This is the body-side half of a toy robot's left arm, from shoulder to fist. The arm swings with a driven hub, but a child can turn it to another pose.

Datum: shoulder axis where it crosses the seam between the arm's halves; y forward, z up, depth toward the body, in mm.
- Hub: a flat face 22 across at depth 14.4, with an 8 spigot that passes into the arm.
- A spring inside the arm, 13 outside and 10 inside, presses it on the hub with 70 N. It slips at about 0.2 N m.
- Outer half: 5.8 pillars end at the seam at (0, 19.5), (2, -65) and (27.2, -108.4), for 2.6 screws from the body side.
- Trim: a ring of 57.4 bore round the shoulder, and a sleeve with room 33.6 wide and 11 deep, 26 to 51 below the axis.
- Beside the hand the body is 24.6 away, and the knob of the main switch, which the hand passes as it swings, 21.6.
- 100,000 a year.

The shoulder's floor is the friction plate of the joint. The spring presses on its inside and the hub on its outside, so the 70 N squeezes a 2 mm wall and doesn't bend it. Over the spring's end, π/4 × (13² - 10²) = 54 mm², that is 1.3 MPa, which ABS carries. The hole for the spigot is 8.24 mm, so the arm turns freely on it.

The half arm is one injection moulding, open at the seam and drawn toward the body. A round drum of 57.2 mm takes the trim ring, and a stem 33 mm wide takes the sleeve. The forearm bends 35° forward in the moulding, so there is no elbow joint to break.

Three tubes sink the screw heads on the hidden side, and rings on their ends locate the outer half's pillars. The thumb and finger lines are styling.

The model, in CadQuery:

```python
"""Left arm inner."""

import math
import cadquery as cq

WALL, DRAFT, RIB_DRAFT, SIDE_DRAFT = 2, 1.2, 0.6, 2.5  # edge breaks and root radii under 0.5 are left out
CLEAR_D = 2.9
BOSS_D = 5.8
WELL_D = 5.6
WELL_WALL = 1.4
DRUM_R, DRUM_X, DOME_FLAT = 28.6, 14.4, -26
STEM_Y, STEM_X = 16.5, 10.8
WRIST, FOREARM_ANGLE = (17, -85), 35
FOREARM = [((0, -51), 0, 19.5, 14, 3), ((0, -53.5), 0, 21, 15.2, 4), ((1, -60.5), 13, 22.5, 15.2, 4), (WRIST, FOREARM_ANGLE, 18.5, 12, 4)]  # centre, angle, half depth, half width, radius
CUFF = [(-5.5, 18, 11.5, 4), (-4, 21.5, 15.8, 6), (-1.5, 21.5, 15.8, 6), (4.5, 18.5, 13, 6)]
FIST = [(1, 17, 11.5, 3), (7, 21.5, 15.3, 3), (15, 24, 17.2, 3), (27, 24.4, 17.5, 3), (37, 22, 16, 3), (44, 17, 12.4, 2.9), (48.5, 11, 7.8, 2.8)]
FINGERS, KNUCKLES = (-11, 0, 11), 27
ARM_SCREWS, GRIP_AT = [(0, 19.5), (2, -65)], 25
HUB_SPIGOT_D = 8


def tan(degrees):
    return math.tan(math.radians(degrees))


def polar(r, degrees, about=(0, 0)):
    return about[0] + r * math.cos(math.radians(degrees)), about[1] + r * math.sin(math.radians(degrees))


def corners(points):
    """Each corner of an outline: its place, its radius and the ways to its neighbours."""
    spots = [cq.Vector(p[0], p[1]) for p in points]
    for k, p in enumerate(points):
        yield spots[k], p[2] if len(p) > 2 else 0, (spots[k - 1] - spots[k]).normalized(), (spots[(k + 1) % len(spots)] - spots[k]).normalized()


def outline(points, place):
    """A closed wire through corners (a, b) or (a, b, radius); place puts (a, b) in space."""
    runs = []
    for p, r, back, ahead in corners(points):
        half = back.getAngle(ahead) / 2
        run = [p + back * (r / math.tan(half)), p + (back + ahead).normalized() * (r / math.sin(half) - r), p + ahead * (r / math.tan(half))] if r else [p]
        runs.append([place(v.x, v.y) for v in run])
    edges = []
    for run, following in zip(runs, runs[1:] + runs[:1]):
        edges += [cq.Edge.makeThreePointArc(*run)] if len(run) > 1 else []
        edges.append(cq.Edge.makeLine(run[-1], following[0]))
    return cq.Wire.assembleEdges(edges)


def inset(points, t):
    """The outline moved inward by t."""
    way = math.copysign(1, sum(p[0] * q[1] - q[0] * p[1] for p, q in zip(points, points[1:] + points[:1])))
    out = []
    for p, r, back, ahead in corners(points):
        n0, n1 = cq.Vector(back.y, -back.x) * way, cq.Vector(-ahead.y, ahead.x) * way
        q = p + (n0 + n1) * (t / (1 + n0.dot(n1)))
        out.append((q.x, q.y, r and max(r - t * math.copysign(1, ahead.cross(back).z * way), 0.3)))
    return out


def prism(points, x0, x1, draft=DRAFT):
    """An outline drawn from x0 to x1; it narrows by the draft."""
    levels = [(x0, 0), (x1, abs(x1 - x0) * tan(draft))]
    return cq.Solid.makeLoft([outline(inset(points, t), lambda a, b: cq.Vector(x, a, b)) for x, t in levels], True)


def turned(profile, at=(0, 0), ring=False):
    """A profile of (radius, x) turned about an axis along x; unless it is a ring, it is closed along the axis."""
    if not ring:
        profile = [(0, profile[0][1]), *profile, (0, profile[-1][1])]
    c, s = polar(1, 80)
    plane = cq.Plane(origin=(0, *at), xDir=(0, c, s), normal=(0, s, -c))
    return cq.Workplane(plane).polyline(profile).close().revolve(360, (0, 0), (0, 1)).val()


def peg(d, at, x0, x1, draft=0):
    """A pin of diameter d at x0, which narrows toward x1 by the draft."""
    return turned([(d / 2, x0), (d / 2 - abs(x1 - x0) * tan(draft), x1)], at)


def u_section(half, depth, r, place, past=0, draft=SIDE_DRAFT):
    """Half of a box section, with draft and round corners; it begins past behind the seam."""
    r, lean = max(r, 0.3), tan(draft)
    return outline([(-half - past * lean, -past), (half + past * lean, -past), (half - depth * lean, depth, r), (depth * lean - half, depth, r)], place)


def last_up_to(values, s):
    """The index of the last of the rising values that isn't above s."""
    return sum(v <= s for v in values) - 1


def oval_section(half, depth, n, place, past=0):
    """Half of a full oval, with draft at the seam; n is 2 for an ellipse and 4 for a rounded box."""
    high, lean = depth + past, tan(SIDE_DRAFT) * depth
    turns = [k * math.pi / 400 for k in range(401)]
    rise = [math.sin(a) ** (2 / n) if 0 < k < 400 else 0 for k, a in enumerate(turns)]
    fine = [place((half - lean * r * (1 - r / 2)) * math.copysign(abs(math.cos(a)) ** (2 / n), math.cos(a)), high * r - past) for a, r in zip(turns, rise)]
    run = [0]
    for a, b in zip(fine, fine[1:]):
        run.append(run[-1] + (b - a).Length)
    points = [fine[0]]
    for k in range(1, 14):
        s = run[-1] * k / 14
        i = last_up_to(run, s)
        points.append(fine[i] + (fine[i + 1] - fine[i]) * ((s - run[i]) / (run[i + 1] - run[i])))
    points.append(fine[-1])
    ways = [(place(-lean, way * high) - place(0, 0)).normalized() * (run[-1] / 14) for way in (1, -1)]
    return cq.Wire.assembleEdges([cq.Edge.makeSpline(points, tangents=ways, parameters=list(range(15)), scale=False), cq.Edge.makeLine(fine[-1], fine[0])])


def at_height(rows, s):
    """The row at s, on curves that pass through the given rows and don't overshoot them."""
    steps = [b[0] - a[0] for a, b in zip(rows, rows[1:])]
    rates = [[(v - u) / h for u, v in zip(a, b)] for a, b, h in zip(rows, rows[1:], steps)]
    slopes = [rates[0], *([2 * p * q / (p + q) if p * q > 0 else 0 for p, q in zip(a, b)] for a, b in zip(rates, rates[1:])), rates[-1]]
    k = min(max(last_up_to([r[0] for r in rows], s), 0), len(steps) - 1)
    f, h = (s - rows[k][0]) / steps[k], steps[k]
    return [(1 + 2 * f) * (1 - f) ** 2 * a + f * (1 - f) ** 2 * h * p + f * f * (3 - 2 * f) * b + f * f * (f - 1) * h * q for a, b, p, q in zip(rows[k], rows[k + 1], slopes[k], slopes[k + 1])]


def flowing(rows, t, place, count, end=0, bunch=1):
    """A smooth half body through rows (along, half width, depth, fullness), t inside its skin; it stops end short of the last row, where its sections bunch."""
    wires = []
    for k in range(count):
        s = rows[0][0] + (rows[-1][0] - end - rows[0][0]) * (1 - (1 - k / (count - 1)) ** bunch)
        (_, half, depth, n), ahead, behind = at_height(rows, s), at_height(rows, s + 0.5), at_height(rows, s - 0.5)
        across, deep = (t * min(math.hypot(1, ahead[i] - behind[i]), 1.8) for i in (1, 2))
        lean = tan(DRAFT) * (k == count - 1)
        wires.append(oval_section(half - across, depth - deep, n, lambda a, h: place(a, h, s - h * lean), 0.5 * (t > 0)))
    return cq.Solid.makeLoft(wires)


def boxy(rows, t, place, draft=SIDE_DRAFT):
    """A half body with flat facets through rows (along, half width, depth, radius), t inside its skin; its ends lean in for draft."""
    wires = []
    for k, (s, half, depth, r) in enumerate(rows):
        end = (k == 0) - (k == len(rows) - 1)
        wires.append(u_section(half - t, depth - t, r - t, lambda a, h: place(a, h, s + end * (t + h * tan(DRAFT))), 0.5 * (t > 0), draft))
    return cq.Solid.makeLoft(wires, True)


def well(at, seat, mouth):
    """The tube in which a screw's head is sunk, from the boss that it meets out to the wall."""
    return peg(WELL_D + 2 * WELL_WALL, at, seat, mouth, -RIB_DRAFT)


def well_bore(at, seat, mouth):
    way = math.copysign(1, mouth - seat)
    return turned([(CLEAR_D / 2, seat - way), (CLEAR_D / 2, seat + way * WALL), (WELL_D / 2, seat + way * WALL), (WELL_D / 2 + abs(mouth - seat) * tan(RIB_DRAFT), mouth)], at)


def well_socket(at, seat, mouth):
    """The ring on a well's end that locates the boss of the other half."""
    way, inner, outer = math.copysign(1, seat - mouth), BOSS_D / 2 + 0.12, WELL_D / 2 + WELL_WALL
    return turned([(inner, seat), (inner + 0.15, seat + way * 1.2), (outer - 0.05, seat + way * 1.2), (outer, seat)], at, ring=True)


def from_wrist(along, above=0):
    return polar(above, FOREARM_ANGLE, polar(along, FOREARM_ANGLE - 90, WRIST))


def on_forearm(a, h, s):
    return cq.Vector(-h, *from_wrist(s, a))


def forearm(t, strip=False):
    """The forearm, or the raised strip along its seam."""
    wires = []
    for k, (centre, angle, half, width, r) in enumerate(FOREARM):
        drop = (t + 0.6 * strip) * (k < 2) + 3 * (t > 0 and k == 3)
        half, width, r = (half + 1.3 * (k > 1) - 0.6 * (k < 2), 6, 0.6) if strip else (half - t, width - t, r - t)
        start = polar(drop, angle - 90, centre)
        wires.append(u_section(half, width, r, lambda a, h: cq.Vector(-h, *polar(a, angle, start)) - cq.Vector(0, 0, h * tan(DRAFT) * (k == 0)), 0.5 * (t > 0)))
    return cq.Solid.makeLoft(wires, True)


def above_sleeve(t):
    return prism([(-50, DOME_FLAT + t), (50, DOME_FLAT + t), (50, 50), (-50, 50)], 1, -30, 0.7)


def fist(t):
    return flowing(FIST, t, on_forearm, 16, max(t, 0), 1.5)


def arm_form(t):
    """The inner shell of the right arm, t inside its skin."""
    shoulder = peg(2 * (DRUM_R - t), (0, 0), 0.5 * (t > 0), t - DRUM_X, DRAFT)
    stem = boxy([(-58, STEM_Y, STEM_X, 2.5), (-12, STEM_Y, STEM_X, 2.5)], t, lambda a, h, z: cq.Vector(-h, a, z), DRAFT)
    parts = [stem, forearm(t), fist(t)]
    if not t:
        parts += [boxy(CUFF, 0, on_forearm), forearm(0, True)]
    return shoulder.intersect(above_sleeve(t)).fuse(*parts).clean()


ARM_JOINTS = [*ARM_SCREWS, from_wrist(GRIP_AT, -5)]


def finger_lines():
    lines = [[from_wrist(s, v) for s, v in ((KNUCKLES + 0.5, v - 0.5), (44, v - 0.5), (44, v + 0.5), (KNUCKLES + 0.5, v + 0.5))] for v in FINGERS]
    lines.append([from_wrist(s, v) for s, v in ((KNUCKLES, -20), (KNUCKLES + 1, -20), (KNUCKLES + 1, 17), (KNUCKLES, 17))])
    first, *others = [prism(line, -6, -22, -DRAFT) for line in lines]
    return first.fuse(*others).clean().cut(fist(0.6))


def inner_arm():
    thumb = prism([(*from_wrist(s, v), 4) for s, v in ((9, 3), (33, 7), (33, 17), (9, 17))], -8, -24, 4)
    shell = (
        cq.Workplane(obj=arm_form(0))
        .union(cq.Workplane(obj=fist(-1.5).intersect(thumb)))
        .cut(cq.Workplane(obj=finger_lines().cut(thumb)))
        .cut(cq.Workplane(obj=arm_form(WALL).cut(*(well(at, 0, -25) for at in ARM_JOINTS))))
    )
    for at in ARM_JOINTS:
        shell = shell.union(cq.Workplane(obj=well_socket(at, 0, -25))).cut(cq.Workplane(obj=well_bore(at, 0, -25)))
    # for the hub's spigot
    spigot = cq.Workplane("YZ", origin=(-DRUM_X, 0, 0)).circle(HUB_SPIGOT_D / 2 + 0.12).extrude(WALL)
    return shell.cut(spigot)


part = inner_arm()

result = part.mirror("YZ")
```
